A piezo stack in a fine stage pushes a lever through a narrow steel anvil. The ceramic must not feel the anvil's edges, so a piece goes between them; please design it.

Take the stack's axis as datum. On one side is the ceramic's end face, 5 × 5 mm and flat. On the other is the anvil, 3.2 mm wide and 8 high, with a round seat 5.45 mm across and 0.4 deep on the axis. Seat floor and ceramic may be up to 2.1 mm apart. The bay around is 7.7 mm wide and 8 high.

The force is always a push, 210 to 670 N, cycling all day. The piece must centre itself on the anvil and may not yield or wear, since any give is lost stroke. Indoors, dry. 200 a year.

The load arrives on a strip 3.2 mm wide and must leave over the whole ceramic face. A stiff round piece does that, and round suits both the seat and the lathe.

The flange is 7.2 mm across, just over the ceramic's 7.07 mm diagonal, so every corner is backed; the bay leaves 0.25 mm a side. The foot is 5.4 mm for the 5.45 seat. It is 0.6 long in a seat 0.4 deep, so it bears on the seat's floor and the flange stays 0.2 mm clear of the anvil. Overall length is 1.8 mm.

At 670 N the ceramic sees 670 / 25 = 27 MPa. The foot's end face, of which the anvil covers about 15 mm², sees 45 MPa.

420 stainless is turned in one chucking, hardened to 50 HRC against wear, then ground on both faces so that the push stays square.

The model, in FreeCAD:

```python
"""Stack shoe. The face toward the ceramic lies on z = 0; the foot sits in the lever's anvil"""

import FreeCAD as App
import Part
from FreeCAD import Vector

LEAD_IN = 0.2
SHOE_D, SHOE_T, SHOE_FOOT_D, SHOE_FOOT_L = 7.2, 1.2, 5.4, 0.6


def turned(profile):
    """A piece revolved about z from (radius, z) corners."""
    points = [Vector(radius, 0, z) for radius, z in profile]
    face = Part.Face(Part.makePolygon(points + points[:1]))
    return face.revolve(Vector(0, 0, 0), Vector(0, 0, 1), 360)


r, foot, top = SHOE_D / 2, SHOE_FOOT_D / 2, SHOE_T + SHOE_FOOT_L

result = turned([(0, 0), (r, 0), (r, SHOE_T), (foot, SHOE_T), (foot, top - LEAD_IN), (foot - LEAD_IN, top), (0, top)])
Part.show(result)
```
